A 10 kg instrument leans forward at 45° on the front of a rover, on two brackets, and this part is the web of one bracket. It stands between a vertical plate and the underside of a rail that slopes down and forward at 45°. From the foot of the vertical plate's front face, M5 screws come forward through the plate at heights of 44, 144 and 244 mm; two more come square through the rail and meet its underside 53.3 mm forward and 229.4 up, and 124.0 forward and 158.7 up. Besides half the instrument, a hand may press down with 300 N, up to 289 mm ahead of the plate. Four are needed a year, for dry sites.

A flat triangle carries this load in its own plane, so I cut it by laser from 10 mm 6061-T6 and drill its edges. The thickness comes from the screws: M5 threads in the edge keep 2.5 mm of metal on each side.

The worst moment at the plate is 300 × 0.289 + 50 × 0.10 = 92 Nm. Over the 240 mm from the lower tip to the top screw, that is a pull of about 380 N, which is little for M5.

So the middle can go. A triangular window leaves a 25 mm band along the vertical plate, about 25 mm under the sloping rail, and a strut 20 to 24 mm wide from the foot to the front tip. The two upper bands hold the blind holes, which end at least 7 mm before the window. The window's corners are rounded to 4 mm.

CAD program (CadQuery, mm):

```python
"""Bracket gusset."""

from math import cos, radians, sin
import cadquery as cq

FRONT = 200
BELLY = 326
CASE_TILT = 45
CASE_AT = (120, 0, 706)
UPRIGHT_T = 6
GUSSET_T, GUSSET_RIB, CRADLE, CRADLE_T = 10, 25, (150, 352, 190, 243), 8
PITCH = {3: 0.5, 4: 0.7, 5: 0.8, 6: 1, 8: 1.25}


def tapped(m, point, along, depth):
    """A blind thread is drilled three pitches deeper."""
    d = round(m - PITCH[m], 1)
    drilled = depth + 3 * PITCH[m]
    return (
        cq.Workplane(cq.Plane(origin=(*point, GUSSET_T / 2), xDir=along, normal=(0, 0, 1)))
        .polyline([(0, 0), (0, m / 2), (depth, m / 2), (depth, d / 2), (drilled, d / 2), (drilled + 0.3 * d, 0)])
        .close()
        .revolve(360, (0, 0, 0), (1, 0, 0))
    )


GUSSET_X = FRONT + UPRIGHT_T
UPRIGHT_SCREWS, CRADLE_SCREWS = (370, 470, 570), (205, 305)


def under_cradle(u):
    """A point of the cradle rail's underside in the gusset's plane, from the foot of the upright's front face."""
    s, c = sin(radians(CASE_TILT)), cos(radians(CASE_TILT))
    return CASE_AT[0] + u * c - CRADLE_T * s - GUSSET_X, CASE_AT[2] - u * s - CRADLE_T * c - BELLY


top, tip = under_cradle(CRADLE[0]), under_cradle(CRADLE[1] - 2)

window_points = [(GUSSET_RIB, 50), (tip[0] - 33, tip[1] - 2), (GUSSET_RIB, tip[1] + tip[0] - 60)]
window = cq.Sketch().polygon([*window_points, window_points[0]]).vertices().fillet(4)

part = (
    cq.Workplane("XY")
    .polyline([(0, 4), (8, 4), tip, top, (0, top[1])])
    .close()
    .extrude(GUSSET_T)
    .cut(cq.Workplane("XY").placeSketch(window).extrude(GUSSET_T))
)

for z in UPRIGHT_SCREWS:
    part = part.cut(tapped(5, (0, z - BELLY), (1, 0, 0), 12))
for u in CRADLE_SCREWS:
    part = part.cut(tapped(5, under_cradle(u), (-sin(radians(CASE_TILT)), -cos(radians(CASE_TILT)), 0), 14))

result = part
```
